- Lower pivot for the two front arms of a camera lift; it also ties the lift's side rails together.
- Datum: the lift's middle plane.
- Rails: inner faces at ±38, 3 mm thick, each with a 5.5 mm hole on the pivot's axis.
- Arms: each turns through 66° on a flanged plain bush of 8 mm bore that fills the space from 31 to 38.
- Load: up to 520 N along each arm, when the 26 kg crawler is picked up by the front of the lift's head.
- A lid lies 9.7 below the axis, and another arm passes 20 above.
- Wet and gritty, no regular greasing; 120 a year.

Plain bushes without grease want a smooth, rustproof journal, so I turn the shaft from 303 stainless. It is 76 long, exactly the space between the rails. An M5 thread in each end clamps a rail against it.

The journals are 7.96 across for running play in the 8 mm bushes. Between them the shaft thickens to 11.5. Its shoulders stand at 30.9, so each bush has 0.1 mm of end play between shoulder and rail.

Bending is small, because the arms sit beside the rails. 520 N at 3.5 mm makes 1.8 N m, which on the journal, hollowed by the thread, is about 44 MPa. The thick middle still leaves nearly 4 mm to the lid.

The model, in CadQuery:

```python
"""Cross shaft."""

import cadquery as cq

PITCH = 0.8  # M5
RUN = 0.04
RAIL_Y = 38
HEAD_Y = 31


def tapped(body, end, d, depth):
    """Blind threads, with the tap drill's hole beyond them."""
    body = body.faces(end).workplane(origin=(0, 0, 0)).hole(d - PITCH, depth + 2 * PITCH)
    return body.faces(end).workplane(origin=(0, 0, 0)).hole(d, depth)


def make_cross_shaft():
    shaft = (
        cq.Workplane("XY")
        .circle((8 - RUN) / 2)
        .extrude(RAIL_Y, both=True)
        .faces("<Z or >Z")
        .edges()
        .chamfer(0.3)
    )
    head = cq.Workplane("XY").circle(11.5 / 2).extrude(HEAD_Y - 0.1, both=True)
    shaft = shaft.union(head)
    for end in (">Z", "<Z"):
        shaft = tapped(shaft, end, 5, 9)
    return shaft


result = make_cross_shaft()
```
